A torch cable at welding voltage, 18 mm across with a 20 mm plug, runs through the turning tool axis of a robot. It needs a fixed lining that keeps it off earthed and turning metal, and bends it no tighter than 55 mm radius where it enters, as the head tilts ±130°. Measured from the tilt axis, the head's bore is 29.5 mm wide up to 47.5, 28 mm to 50 and 30 mm to its floor at 56, where grease begins. From there a turning tube of 26 mm bore surrounds the lining, and a 25 mm shaft seal runs on it at 96 to 100. From 102 to 121 two turning rings of 25.3 mm bore, the first of earthed metal, steady the lining's end. The torch's swivel plug starts at 128. Behind the head the cable hangs in a free bow, in a 22 mm sheath that reaches into the lining up to 59. The lining goes in from the front; 300 a year.

Acetal insulates, slides well against cable and seal, and is springy enough to snap in. I turn the sleeve from rod, the long end first.

Its 22 mm bore lets the 20 mm plug through. The 25 mm outside suits the seal and leaves 0.5 mm to the turning tube. To the two rings it leaves 0.15 mm, so that they keep the long end off that tube. It ends at 124, 4 mm short of the swivel plug.

At the rear the bore opens into a bell mouth of 55 mm radius, from station 59 back to 44. The cable begins its bend on that curve instead of an edge, whichever way the head tilts. The curve guides only the first 16° (its sine is 15 / 55); the free bow takes the rest, and must leave the mouth no steeper than that, or the sheath rubs on the rim.

Three features hold and seal it. A 30 mm collar, 0.08 mm over size, presses into the head's pocket. An O-ring in that collar keeps the grease back. A barb 0.3 mm high springs out behind the 28 mm bore; pushing it through squeezes the ring by 0.6 / 28, about 2 %, which acetal survives.

CAD program (CadQuery, mm):

```python
"""Head sleeve."""

import math
import cadquery as cq


def polar(radius, angle, centre=(0, 0)):
    return centre[0] + radius * math.cos(math.radians(angle)), centre[1] + radius * math.sin(math.radians(angle))


LEAD_IN = 0.5
CORD_GROOVE = (1.5, 2.8)
SLEEVE_GRIP, SLEEVE_BARB = 0.08, 0.6  # on the diameter
GRIP_LEAD_IN = 0.3
HEAD_FLOOR = 56
J6_SLEEVE, J6_SLEEVE_X = (22, 25, 28, 30), (44, 47.5, 50, 124)  # bore, outside, neck, collar; its mouth, both ends of its neck, its end
BELL_R, BELL_X = 55, 59  # the cable bends over its bell mouth: the radius, and where it begins

SLEEVE_RING_X = (J6_SLEEVE_X[2] + HEAD_FLOOR) / 2
J6_SLEEVE_GROOVES = [(J6_SLEEVE[3] - 2 * CORD_GROOVE[0], SLEEVE_RING_X - CORD_GROOVE[1] / 2, SLEEVE_RING_X + CORD_GROOVE[1] / 2), (J6_SLEEVE[2], *J6_SLEEVE_X[1:3])]
BELL_CENTRE, BELL_ANGLE = (J6_SLEEVE[0] / 2 + BELL_R, BELL_X), 180 + math.degrees(math.asin((BELL_X - J6_SLEEVE_X[0]) / BELL_R))

bore_r, outside_r = J6_SLEEVE[0] / 2, J6_SLEEVE[1] / 2
barb_r, grip_r = (J6_SLEEVE[2] + SLEEVE_BARB) / 2, (J6_SLEEVE[3] + SLEEVE_GRIP) / 2
mouth, _, collar, end = J6_SLEEVE_X

sleeve = (
    cq.Workplane("XZ")
    .moveTo(barb_r - LEAD_IN, mouth)
    .lineTo(barb_r, mouth + LEAD_IN)
    .lineTo(barb_r, collar)
    .lineTo(grip_r - GRIP_LEAD_IN, collar)
    .lineTo(grip_r, collar + GRIP_LEAD_IN)
    .lineTo(grip_r, HEAD_FLOOR - GRIP_LEAD_IN)
    .lineTo(grip_r - GRIP_LEAD_IN, HEAD_FLOOR)
    .lineTo(outside_r, HEAD_FLOOR)
    .lineTo(outside_r, end - LEAD_IN)
    .lineTo(outside_r - LEAD_IN, end)
    .lineTo(bore_r + LEAD_IN, end)
    .lineTo(bore_r, end - LEAD_IN)
    .lineTo(bore_r, BELL_X)
    .threePointArc(polar(BELL_R, (180 + BELL_ANGLE) / 2, BELL_CENTRE), polar(BELL_R, BELL_ANGLE, BELL_CENTRE))
    .close()
    .revolve(360, (0, 0, 0), (0, 1, 0))
)

for d, groove_start, groove_end in J6_SLEEVE_GROOVES:
    groove = (
        cq.Workplane("XY", origin=(0, 0, groove_start))
        .circle(d)
        .circle(d / 2)
        .extrude(groove_end - groove_start)
    )
    sleeve = sleeve.cut(groove)

result = sleeve
```
